Two of these, face to face on the ball plane, keep the balls of a bearing evenly apart.

- Nine balls, 7.938 mm, on a 39 mm circle.
- Room: between an inner ring of 34 mm and an outer ring of 44 mm, and up to 5.4 mm from the ball plane, where the seals begin.
- The balls are already between the rings when the halves go in, one from each side. After that they are joined for good.
- The cage turns at 0.4 of the shaft's speed, so 200 rpm, in lithium grease. It carries no bearing load.
- The presses have a plain straight stroke.
- 100,000 a year.

A light load and a large number point to pressed strip: DC01, 0.6 mm thick. A wide ring is blanked and pocketed in two stages, then trimmed and pierced. Every form opens along the press stroke.

Each pocket is a part-sphere with 0.15 mm of play round the ball. It reaches 4.7 mm from the ball plane, which leaves nearly 0.7 to the seals. The ring is 4.2 wide, centred on the ball circle, so it clears both bearing rings by 0.4.

Between the pockets lie flats with a 1.3 mm hole for a 1.2 mm rivet. With a 1 mm bend at the pocket's edge, the flat reaches 1.28 mm from the rivet's centre. A rivet head of 2.1 across needs 1.05, so it sits flat.

The part in OpenSCAD (millimetres):

```openscad
// Cage half.

$fn = 96;

BALLS = 9;
BALL_D = 7.938;  // 5/16 inch balls
PITCH_D = 39;
CAGE_T = 0.6;
CAGE_W = 4.2;
CAGE_BEND = 1;
POCKET_PLAY = 0.15;
RIVET_HOLE = 1.3;

PITCH_R = PITCH_D / 2;
HALF_STEP = 180 / BALLS;

// Pocket profile: a dome, then a bend that flares into the flat
inside = BALL_D / 2 + POCKET_PLAY;
bend_z = CAGE_T + CAGE_BEND;
bend_x = sqrt(pow(inside + bend_z, 2) - pow(bend_z, 2));
lean = atan2(bend_z, bend_x);
sweep = 90 - lean;

// Mesh steps: rows across the ring, columns from a ball to the next rivet
ROWS = $fn / 4;
DOME = $fn / 6;
FLARE = $fn / 8;
FLAT = 3;
HALF = DOME + FLARE + FLAT;
COLS = 2 * HALF;

function row_r(j) = (PITCH_D - CAGE_W) / 2 + CAGE_W * j / ROWS;

// Angle from the ball at which radius r is a distance d from its axis
function angle_at(r, d) =
    acos((PITCH_R * PITCH_R + r * r - d * d) / (2 * PITCH_R * r));

// Radius and angle on the line through the rivet, which goes round its hole
function rivet_edge(j) =
    j == 0 || j == ROWS ? [row_r(j), HALF_STEP] :
    let (a = 180 * (j - 1) / (ROWS - 2),
         x = PITCH_R - RIVET_HOLE / 2 * cos(a),
         y = RIVET_HOLE / 2 * sin(a))
    [norm([x, y]), HALF_STEP - atan2(y, x)];

// Radius, angle from the ball and height, on the face at height lift
function dome_point(lift, h, j) =
    let (r = row_r(j),
         ball_r = inside + lift,
         a = angle_at(r, ball_r * cos(lean)) * sin(sweep * h / DOME) / sin(sweep))
    [r, a, sqrt(ball_r * ball_r - PITCH_R * PITCH_R - r * r + 2 * PITCH_R * r * cos(a))];

function flare_point(lift, h, j) =
    let (r = row_r(j),
         bend_r = bend_z - lift,
         b = sweep * (1 - (h - DOME) / FLARE))
    [r, angle_at(r, bend_x - bend_r * sin(b)), bend_z - bend_r * cos(b)];

function flat_point(lift, h, j) =
    let (r = row_r(j),
         t = (h - DOME - FLARE) / FLAT,
         p = [r, angle_at(r, bend_x)] * (1 - t) + rivet_edge(j) * t)
    [p[0], p[1], lift];

function sheet_point(lift, h, j) =
    h <= DOME ? dome_point(lift, h, j) :
    h < DOME + FLARE ? flare_point(lift, h, j) :
    flat_point(lift, h, j);

// Point number; neighbouring pockets share the line outside the rivet hole
function id(side, i, c, j) =
    c == 0 && (j <= 1 || j >= ROWS - 1)
        ? id(side, (i + BALLS - 1) % BALLS, COLS, j)
        : ((side * BALLS + i) * (COLS + 1) + c) * (ROWS + 1) + j;

function quad(a, b, c, d) = [[a, b, c], [a, c, d]];

// Edge face between the top and the bottom, from p to q as [column, row]
function wall(i, p, q) =
    quad(id(1, i, p[0], p[1]), id(1, i, q[0], q[1]),
         id(0, i, q[0], q[1]), id(0, i, p[0], p[1]));

// The cage's surface: a ring with a pressed pocket over each ball.
module cage() {
    points = [
        for (lift = [0, CAGE_T], i = [0 : BALLS - 1], c = [0 : COLS], j = [0 : ROWS])
            let (p = sheet_point(lift, abs(c - HALF), j),
                 a = 2 * HALF_STEP * i + sign(c - HALF) * p[1])
            [p[0] * cos(a), p[0] * sin(a), p[2]]
    ];

    top = [
        for (i = [0 : BALLS - 1], c = [0 : COLS - 1], j = [0 : ROWS - 1])
            each quad(id(1, i, c, j), id(1, i, c + 1, j),
                      id(1, i, c + 1, j + 1), id(1, i, c, j + 1))
    ];
    bottom = [
        for (i = [0 : BALLS - 1], c = [0 : COLS - 1], j = [0 : ROWS - 1])
            each quad(id(0, i, c, j), id(0, i, c, j + 1),
                      id(0, i, c + 1, j + 1), id(0, i, c + 1, j))
    ];
    rims = [
        for (i = [0 : BALLS - 1], c = [0 : COLS - 1])
            each concat(wall(i, [c + 1, 0], [c, 0]),
                        wall(i, [c, ROWS], [c + 1, ROWS]))
    ];
    rivet_holes = [
        for (i = [0 : BALLS - 1], j = [1 : ROWS - 2])
            each concat(wall(i, [COLS, j + 1], [COLS, j]),
                        wall(i, [0, j], [0, j + 1]))
    ];

    polyhedron(points, concat(top, bottom, rims, rivet_holes), convexity = 6);
}

cage();
```
